- Holds the still blade of light hair scissors and the ring finger.
- Datum: pivot axis at the blades' sliding plane; x toward the rings, z outward, mm.
- Blade: steel, z 0 to 2.2. Behind x = -1.6 it is 7.6 wide, with a round end centred at x = 11; there a 3 hole is countersunk to 4.5 from the sliding side.
- Tension washers, 6 across, press at z = 2.7 with 21 N, over a 4.45 pivot barrel; screw head 5.7.
- Finger opening: centre (61.3, 5.2), mid-height z = 0, at least 19 x 15.
- Little-finger peg: M2.5, with a 3.2 seat inside a 3 x 0.8 O-ring at (75.3, 8.2), pointing 21° from x; 3.3 deep.
- A rubber stop strikes it at (58.8, -5.5).
- The other half swings 60° or more beyond z = 0 and must not rub.
- 5 to 10 N a stroke at the ring, 30 N at worst.
- Wet hands, disinfectant; several colours; very light. 20,000 a year.

Low weight and several colours point to anodised aluminium. I forge it in 6061-T6, since casting alloys anodise badly and 20,000 a year pays for dies. The forging parts at z = 0, with 3° of draft and rounded edges.

The plate's inner face is milled to z = 0.25, so the steel stands proud and the anodising doesn't rub. A coved step across the shank clears the other half and leaves the ring its full 4.5 mm, centred on the sliding plane.

The pocket is 0.1 mm larger than the tang all round, for epoxy, with a shallow well in its floor. A round key left standing in it is staked into the blade's countersink and ends 0.4 mm below the sliding plane. At 30 N the torque is 30 × 61.5 = 1,850 N mm; over 11 mm that is 168 N, or 24 MPa in the key.

The washers sit in a 6.1 mm recess. The 0.5 mm floor left under them is backed by the blade. The opening is 22 x 17 mm, and the ring swells to 3.5 mm of wall for the peg's thread.

The part in CadQuery (millimetres):

```python
"""Finger handle."""

import cadquery as cq
from math import copysign, cos, radians, sin, sqrt, tan

BLADE_T = 2.2
SHOULDER_X = -1.6
PIVOT_D = 4.5
TANG_W, KEY_X, KEY_HOLE_D, KEY_SINK_D = 7.6, 11, 3, 4.5  # the key's hole is countersunk from the inner face
PLATE_W, NOSE_X, PLATE_END = 10.6, -0.4, 13  # the plate's sides are straight from NOSE_X to PLATE_END
PLATE_IN, PLATE_OUT = 0.25, 4.2  # inner and outer face
RING_L, RING_W, RING_T = 22, 17, 4.5
RAMP_FROM, RAMP_TO = 21, 43  # the outer face falls from the plate to the ring's level
OUTER_R, INNER_R = 1, 0.8
DRAFT = 3  # for forging
STEP_AT, STEP_ANGLE, STEP_R = 21, 43, 2  # coved step that clears the other plate
WALL_X, WALL_R = SHOULDER_X + 0.2, 1.5  # rounded front of the pocket's walls
RIM_R, RIM_SHY, RIM_RUN_OUT_R = 1, 0.05, 4  # rounding of the plate's inner edge
BOND, WELL_X, WELL_W = 0.1, 6, 6  # epoxy round the tang, and under it in a well between its two seats
KEY_D, STAKED_Z = KEY_HOLE_D - 0.05, 0.4  # the key as milled, and its end once staked, well below the ride
RECESS_D, RECESS_DEPTH = 6.1, 1.5
FINGER_RING = (61.3, 5.2)
FINGER_ARCS = [(115, 3), (30, 30), (3, -51), (17, 50), (35, -6), (18, -37), (16.5, -42), (6.1, -55),
               (13.2, -52), (18.5, -40), (14.2, -39), (11.9, 75), (26, 37)]
REST_D = 2.5
SEAT_D = 4.8
REST_AT, REST_ANGLE, REST_WALL = (75.3, 8.2), 21, 3.5
FAR = 100  # reach of cuts that run right through
REST_SEAT = cq.Plane(
    origin=(*REST_AT, 0),
    xDir=(0, 0, -1),
    normal=(cos(radians(REST_ANGLE)), sin(radians(REST_ANGLE)), 0),
)


def arc_points(start, heading, radius, turn):
    """Middle and end of an arc that leaves start along heading; a positive turn is to the left."""
    r, a = copysign(radius, turn), radians(heading)
    return [
        (start[0] + r * (sin(b) - sin(a)), start[1] + r * (cos(a) - cos(b)))
        for b in (radians(heading + turn / 2), radians(heading + turn))
    ]


def handle_outline(arcs, z=0):
    """The outline at height z, drawn in by the draft."""
    inset = abs(z) * tan(radians(DRAFT))
    r = PLATE_W / 2 - inset
    end, heading = (PLATE_END, r), 0
    outline = cq.Workplane("XY", origin=(0, 0, z)).moveTo(NOSE_X, r).lineTo(*end)
    for radius, turn in arcs:
        mid, end = arc_points(end, heading, radius + copysign(inset, turn), turn)
        outline = outline.threePointArc(mid, end)
        heading += turn
    turn = -180 - heading
    mid, end = arc_points(end, heading, (end[1] + r) / (1 - cos(radians(turn))), turn)
    return (
        outline.threePointArc(mid, end)
        .lineTo(NOSE_X, -r)
        .threePointArc((NOSE_X - r, 0), (NOSE_X, r))
        .close()
    )


def rim_line(arcs):
    """The plate's outline, with a run-out at each end."""
    r = PLATE_W / 2
    corner = handle_outline(arcs).edges(cq.selectors.NearestToPointSelector((PLATE_END + 3, -r, 0))).val()
    start, end = sorted((corner.startPoint(), corner.endPoint()), key=lambda p: p.y)
    heading = 180 + sum(turn for _, turn in arcs)
    mid, run_out = arc_points((PLATE_END, r), 0, RIM_RUN_OUT_R, 60)
    return (
        cq.Workplane("XY")
        .moveTo(*run_out)
        .threePointArc(mid, (PLATE_END, r))
        .lineTo(NOSE_X, r)
        .threePointArc((NOSE_X - r, 0), (NOSE_X, -r))
        .lineTo(start.x, start.y)
        .tangentArcPoint((end.x, end.y), relative=False)
        .threePointArc(*arc_points((end.x, end.y), heading, RIM_RUN_OUT_R, -60))
        .wire()
    )


def forging(arcs, ring):
    """A handle as it leaves the dies, which part at z = 0."""
    upper, lower = [
        cq.Workplane(obj=cq.Solid.makeLoft([handle_outline(arcs, z).val() for z in (0, height)], True))
        for height in (PLATE_OUT + 1, -RING_T / 2)
    ]
    outside = (  # outer face
        cq.Workplane("XZ")
        .moveTo(RAMP_FROM, PLATE_OUT)
        .spline([(RAMP_TO, RING_T / 2)], tangents=[(1, 0), (1, 0)], includeCurrent=True)
        .lineTo(FAR, RING_T / 2)
        .lineTo(FAR, FAR)
        .lineTo(-FAR, FAR)
        .lineTo(-FAR, PLATE_OUT)
        .close()
        .extrude(FAR, both=True)
    )
    handle = upper.union(lower).cut(outside)

    wall_edges = handle.faces().filter(lambda f: abs(f.normalAt().z) < 0.5).edges().vals()
    handle = (
        handle.faces()
        .filter(lambda f: abs(f.normalAt().z) >= 0.5)
        .edges()
        .filter(lambda e: any(e.isSame(w) for w in wall_edges))
        .fillet(OUTER_R)
    )

    sections = []
    for z in (-RING_T, 0, RING_T):  # finger opening
        flare = abs(z) * tan(radians(DRAFT))
        section = cq.Workplane("XY", origin=(*ring, z)).ellipse(RING_L / 2 + flare, RING_W / 2 + flare)
        sections.append(section.val())
    opening = cq.Solid.makeLoft(sections, True)
    return (
        handle.cut(cq.Workplane(obj=opening))
        .edges()
        .filter(lambda e: abs(e.Center().z) > RING_T / 2 - 0.01 and e.distance(opening) < 0.01)
        .fillet(INNER_R)
    )


def milled_handle(arcs, ring, seat, thread_d, wall):
    """A forging, milled to take the blade, the pivot and the little-finger peg."""
    inside = (  # inner face and step
        cq.Workplane("XY")
        .box(FAR, 2 * FAR, FAR)
        .edges("|Y")
        .fillet(STEP_R)
        .translate((STEP_AT - FAR / 2, 0, PLATE_IN - FAR / 2))
        .rotate((0, 0, 0), (0, 0, 1), STEP_ANGLE)
    )
    y, z = PLATE_W / 2 + RIM_SHY, PLATE_IN - RIM_SHY
    bulge = RIM_R * sqrt(0.5)
    rim = (  # rounded edge of the plate
        cq.Workplane("YZ", origin=(PLATE_END, 0, 0))
        .moveTo(y - RIM_R, z)
        .lineTo(y, z)
        .lineTo(y, z + RIM_R)
        .threePointArc((y - RIM_R + bulge, z + RIM_R - bulge), (y - RIM_R, z))
        .close()
        .sweep(rim_line(arcs), transition="transformed")
    )
    nose = (  # the nose lies on the blade
        cq.Workplane("XZ")
        .moveTo(WALL_X, BLADE_T)
        .lineTo(WALL_X, PLATE_IN + WALL_R)
        .tangentArcPoint((WALL_X + WALL_R, PLATE_IN), relative=False)
        .lineTo(WALL_X + WALL_R, 0)
        .lineTo(-PLATE_W, 0)
        .lineTo(-PLATE_W, BLADE_T)
        .close()
        .extrude(PLATE_W, both=True)
    )
    pocket = (  # pocket for the tang, with its key
        cq.Workplane("XY")
        .slot2D(2 * KEY_X + TANG_W + 2 * BOND, TANG_W + 2 * BOND)
        .moveTo(KEY_X, 0)
        .circle(KEY_D / 2)
        .extrude(BLADE_T)
    )
    well = (  # well for the epoxy
        cq.Workplane("XY", origin=(WELL_X, 0, BLADE_T))
        .slot2D(TANG_W, WELL_W, 90)
        .extrude(BOND)
    )
    return (
        forging(arcs, ring)
        .cut(inside)
        .cut(rim)
        .cut(nose)
        .cut(pocket)
        .cut(well)
        .faces(">Z")
        .workplane(origin=(0, 0, PLATE_OUT))
        .cboreHole(PIVOT_D, RECESS_D, RECESS_DEPTH)
        .cut(cq.Workplane(seat).circle(SEAT_D / 2).extrude(2))
        .cut(cq.Workplane(seat).circle(thread_d / 2).extrude(-(wall + 1.5)))
    )


milled = milled_handle(FINGER_ARCS, FINGER_RING, REST_SEAT, REST_D, REST_WALL)

staked = (KEY_X, 0, STAKED_Z)
sink_r = KEY_SINK_D / 2 - STAKED_Z
handle = (
    milled.cut(cq.Workplane("XY", origin=staked).circle(KEY_HOLE_D / 2).extrude(-STAKED_Z))
    .union(cq.Workplane("XY", origin=staked).circle(KEY_HOLE_D / 2).extrude(BLADE_T - STAKED_Z))
    .union(cq.Workplane(obj=cq.Solid.makeCone(sink_r, 0, sink_r, cq.Vector(*staked))))
)

result = handle
```
